This seal keeps water out where a laser scanner looks out through a sloping roof. One per robot, 300 a year.

The scanner stands upright. Its window band, 50 to 52 mm in diameter, lies 21 to 42 mm above its foot; above that is a 54 mm cap, which ends at 49 mm. The roof's flat inside slopes down to the front at 30.5° and crosses the scanner's axis 40.5 mm above the foot. Take that crossing as the datum, and measure along the slope.

The roof opening is 64 mm wide and runs from 52 mm downhill to 23 mm uphill. The scanner looks forward through its window band, so the front of the band must stay clear above the roof. The scanner already stands on the robot when the front cover, with the housing and this seal in it, is pushed on level from the front, and it may sit a little off position.

The roof cuts the round scanner at a slant, so the hole has to be an ellipse. I make it 48 mm wide and 59 mm long on its full axes, narrower than the body's slanted section, so that soft foam bears on the body without loading it. At the sides the band is 51.9 mm wide. A 51 mm hole, close to that, would seal only a scanner that sits true: it would squeeze the foam by (51.9 − 51) / 2 = 0.4 mm, while the M4 screws of scanner and bracket, in 4.5 mm holes, alone let the scanner shift by 0.5 mm and open a slit. At 48 mm the squeeze is 1.9 mm on each side, and 1.4 mm is left after that shift. The length needs no such cut: at the foam's lower face the front of the upright band reaches 30.9 mm down the slope, which squeezes that edge by 30.9 − 29.5 = 1.4 mm.

Uphill the roof rises past the scanner's top: 19.5 mm up the slope it is 40.5 + 19.5 × sin 30.5° = 50.4 mm above the foot, and the cap ends at 49. The ellipse therefore stops there in a straight edge, and the foam closes over the cap.

The outline is 80 × 90 mm, from 58 mm downhill to 32 mm uphill. It overlaps the roof opening by 6 to 9 mm for the bond.

The material is closed-cell EPDM foam, 3 mm thick, cut on a steel-rule die.

The model, in CadQuery:

```python
"""Scanner seal. Under the housing's roof, it hugs the top scanner below its beam and closes over its cap.
The origin is the datum, on the face that is bonded to the roof. The seal is drawn upside down: y runs down the slope, z down into the housing."""

import cadquery as cq

SEAL_T = 3

window = (
    cq.Workplane("XY")
    .ellipse(24, 29.5)  # narrower than the window band, to seal a scanner that sits off position
    .extrude(SEAL_T)
    .intersect(cq.Workplane("XY").box(60, 60, SEAL_T, centered=(True, False, False)).translate((0, -19.5, 0)))
)

seal = (
    cq.Workplane("XY")
    .box(80, 90, SEAL_T, centered=(True, False, False))
    .translate((0, -32, 0))
    .edges("|Z")
    .fillet(6)
    .cut(window)
)

result = seal
```
